Every tool our customers own must bolt straight onto the robot. Design the adapter between the last reducer and the tool.

Angles are counted about the common axis, and heights from the reducer's output face.
- Reducer: output face 160 mm across, with an 80 mm pilot 5 mm high and twelve M10 threads, 13 mm deep, on 140 mm, at 15° and every 30° after it. Its case, 200 mm across, does not turn with the tool and ends 2 mm behind that face.
- Tool: ISO 9409-1-160-6-M10, so six M10 threads on 160 mm from 0°, a 100 H7 recess 8 mm deep, and a 10 H7 dowel hole on the same circle at 30°. The tool's face may lie up to 30 mm out.

The tool weighs 125 kg, with its centre 200 mm ahead and 150 mm off the axis. The torque peaks at 1,250 N m. Tools are changed often, in a dusty plant with weld spatter. 1,500 a year.

Tool changes wear threads and the centring recess, so the flange is 42CrMo4 and not aluminium. It is turned, drilled and blackened, because paint would spoil the locating faces.

It is a disc of 200 mm by 22 mm. Behind, an 80 mm recess 6 mm deep goes over the reducer's pilot. In front lies the 100 mm recess, 8 mm deep. Between them 8 mm of solid web remain.

Twelve M10 screws go in from the front. Their heads sink into 12 mm counterbores, so the tool's face stays flat, and 10 mm of metal are clamped. At 29 kN each they hold 12 × 29 × 0.07 × 0.15 = 3.7 kN m against the peak of 1.25.

The two patterns interleave at 15°. That leaves 8 mm of metal between each counterbore and the nearest tool thread or dowel hole. The tool's threads go right through, and half of each opens onto the rim of the reducer's output face. A tool screw that reaches in more than 22 mm presses on that rim and leaves the tool loose, so the robot's manual must limit the reach to 20 mm.

The part in build123d (millimetres):

```python
"""Tool flange."""

import math
from collections import namedtuple
from build123d import *

HAND_LENGTH = 210
STOCK = 3
LEAD_IN = 0.5
PITCH = {3: 0.5, 4: 0.7, 5: 0.8, 6: 1, 8: 1.25, 10: 1.5, 12: 1.75, 16: 2, 20: 2.5, 24: 3}
CLEARANCE = {3: 3.4, 4: 4.5, 5: 5.5, 6: 6.6, 8: 9, 10: 11, 12: 13.5, 16: 17.5, 20: 22, 24: 26}
X = Vector(1, 0, 0)
Z = Vector(0, 0, 1)
ORIGIN = Location()


def frame(origin, z_dir, x_dir=None):
    """A place whose z axis points along z_dir."""
    z_dir = Vector(z_dir).normalized()
    x_dir = Vector(x_dir) if x_dir is not None else X if abs(z_dir.X) < 0.9 else Z
    return Plane(origin, x_dir - z_dir * x_dir.dot(z_dir), z_dir).location


def polar(radius, angle):
    return radius * math.cos(math.radians(angle)), radius * math.sin(math.radians(angle))


def up(z):
    return Pos(0, 0, z)


def down(z=0):
    """At height z, looking the other way."""
    return Pos(0, 0, z) * Rot(180, 0, 0)


def bolt_circle(place, diameter, count, start=0):
    return [place * Pos(*polar(diameter / 2, start + 360 * k / count)) for k in range(count)]


Drilling = namedtuple("Drilling", "place d depth kind pitch spot", defaults=("drill", 0, None))
Seat = namedtuple("Seat", "place d height cored hole fit", defaults=(None, 0, False))
Pad = namedtuple("Pad", "place length width corner", defaults=(0,))
Round = namedtuple("Round", "outside inside grooves chamfer recesses coves", defaults=((), (), LEAD_IN, (), ()))
COVE_R = 2.5
NOTCH_D = 6


def tapped(places, d, depth, spot=None, pitch=None):
    return [Drilling(place, d, depth, "tap", pitch or PITCH[d], spot) for place in places]


def clear(places, d, depth, spot=None):
    return [Drilling(place, CLEARANCE[d], depth, spot=spot) for place in places]


Reducer = namedtuple("Reducer", "ratio flange flange_t spigot spigot_l top core race output length case_bolts output_bolts pilot bore")
HAND_GEAR = Reducer(72, 200, 17, 166, 26, 14, 126, 9, 160, 28, (184, 16, 6), (140, 12, 10), 80, 37)
A6_SEAT = frame((-160, 0, 0), -X, Z)
FLANGE_T = HAND_LENGTH + A6_SEAT.position.X - HAND_GEAR.length
TOOL_FLANGE = Round([(200, 0, FLANGE_T)], [(HAND_GEAR.pilot, 0, 6), (0, 6, FLANGE_T - 8), (100, FLANGE_T - 8, FLANGE_T)], (), 1)
FLANGE_BOLTS = bolt_circle(up(FLANGE_T - 12), *HAND_GEAR.output_bolts[:2], 15)
FLANGE_CUTS = [*clear(FLANGE_BOLTS, 10, FLANGE_T - 11.5, (17.5, 12)), *tapped(bolt_circle(up(FLANGE_T), 160, 6), 10, FLANGE_T + 3),
               Drilling(Pos(*polar(80, 30), FLANGE_T), 10, 12, "ream")]


def barrel(d, z0, z1, place=ORIGIN, mode=Mode.ADD, draft=0):
    """A cylinder from z0 to z1 along a place's axis; with draft it widens toward z0."""
    on = (Align.CENTER, Align.CENTER, Align.MIN)
    with Locations(place * up(z0)):
        if draft:
            Cone(d / 2 + (z1 - z0) * math.tan(math.radians(draft)), d / 2, z1 - z0, align=on, mode=mode)
        else:
            Cylinder(d / 2, z1 - z0, align=on, mode=mode)


def bore(d, z0, z1, place=ORIGIN):
    barrel(d, z0, z1, place, Mode.SUBTRACT)


def outline(corners, radius=0):
    """A polygon with rounded corners; a third number gives a corner its own radius."""
    with BuildSketch() as sketch:
        flat = [corner[:2] for corner in corners]
        clockwise = sum(a[0] * b[1] - a[1] * b[0] for a, b in zip(flat, flat[1:] + flat[:1])) < 0
        Polygon(*(flat[::-1] if clockwise else flat), align=None)
        for x, y, *own in corners:
            if size := own[0] if own else radius:
                fillet(sketch.vertices().sort_by_distance((x, y, 0))[0], size)
    return sketch.sketch


def rounded(length, width, radius):
    with BuildSketch() as sketch:
        RectangleRounded(length, width, radius) if radius else Rectangle(length, width)
    return sketch.sketch


def prism(sketch, z0, z1, place=ORIGIN, mode=Mode.ADD, edge=0):
    """A sketch extruded from z0 to z1 along a place's axis, its end edges rounded by edge."""
    with BuildPart() as block:
        extrude(up(z0) * sketch, z1 - z0, dir=Z)
        if edge:
            ends = block.edges().group_by(Axis.Z)
            fillet(ends[0] + ends[-1], edge)
    add(place * block.part, mode=mode)


def spun(corners, place=ORIGIN, mode=Mode.ADD, radius=0, arc=360):
    """A section (r, z) revolved about a place's axis."""
    with BuildPart() as ring:
        revolve(Plane.XZ * outline(corners, radius), Axis.Z, arc)
    add(place * ring.part, mode=mode)


def pilot_depth(hole):
    return hole.depth + 2 * hole.pitch


def machine(cuts):
    """Takes seats, pads and holes out of the piece."""
    def plug(place, d, z0, z1):
        return place * up(z0) * Solid.make_cylinder(d / 2, z1 - z0)

    for cut in cuts:
        if isinstance(cut, Seat):
            bore(cut.d, 0, cut.height, cut.place)
        elif isinstance(cut, Pad):
            prism(rounded(cut.length, cut.width, cut.corner), 0, STOCK, cut.place, Mode.SUBTRACT)
    for seat in [cut for cut in cuts if isinstance(cut, Seat) and cut.fit]:
        barrel(seat.d - 1, 0, LEAD_IN + 0.5, seat.place * down(seat.height), Mode.SUBTRACT, 45)
    holes = [cut for cut in cuts if isinstance(cut, Drilling)]
    for hole in [h for h in holes if h.kind == "notch"]:
        barrel(1, -0.5, (NOTCH_D - 1) / 2, hole.place * down(), Mode.SUBTRACT, 45)
    for tools in ([plug(h.place, h.spot[0], 0, h.spot[1]) for h in holes if h.spot],
                  [plug(h.place, h.d - h.pitch, -pilot_depth(h), 0) for h in holes if h.pitch],
                  [plug(h.place, h.d, -h.depth, 0.5) for h in holes if h.pitch],
                  [plug(h.place, h.d, -h.depth, 0.5) for h in holes if not h.pitch]):
        if tools:
            add(tools, mode=Mode.SUBTRACT)


def contour(steps, chamfer, way):
    """The (r, z) line of a row of steps with its free corners chamfered; way is 1 outside and -1 inside."""
    line = []
    for k, (d, z0, z1) in enumerate(steps):
        r = d / 2
        before = way * (d - steps[k - 1][0]) / 2 if k else math.inf
        after = way * (d - steps[k + 1][0]) / 2 if k + 1 < len(steps) else math.inf
        line += [(r - way * chamfer, z0), (r, z0 + chamfer)] if d and before > chamfer else [(r, z0)]
        line += [(r, z1 - chamfer), (r - way * chamfer, z1)] if d and after > chamfer else [(r, z1)]
    return line


def inner_steps(spec):
    """A round piece's bores, with diameter 0 where it is solid."""
    start, end, steps = spec.outside[0][1], spec.outside[-1][2], list(spec.inside)
    if not steps:
        return [(0, start, end)]
    return [(0, start, steps[0][1])] * (steps[0][1] > start) + steps + [(0, steps[-1][2], end)] * (steps[-1][2] < end)


def turned(spec):
    spun(contour(spec.outside, spec.chamfer, 1) + contour(inner_steps(spec), spec.chamfer, -1)[::-1])
    for d, z0, z1 in spec.grooves:
        spun([(d / 2, z0), (d, z0), (d, z1), (d / 2, z1)], mode=Mode.SUBTRACT)
    for d, z0, z1 in spec.coves:
        spun([(d / 2, z0, COVE_R), (d, z0), (d, z1), (d / 2, z1, COVE_R)], mode=Mode.SUBTRACT)
    for recess in spec.recesses:
        bore(*recess)


spec = TOOL_FLANGE
cuts = FLANGE_CUTS

with BuildPart() as piece:
    turned(spec)
    machine(cuts)

result = piece.part
```
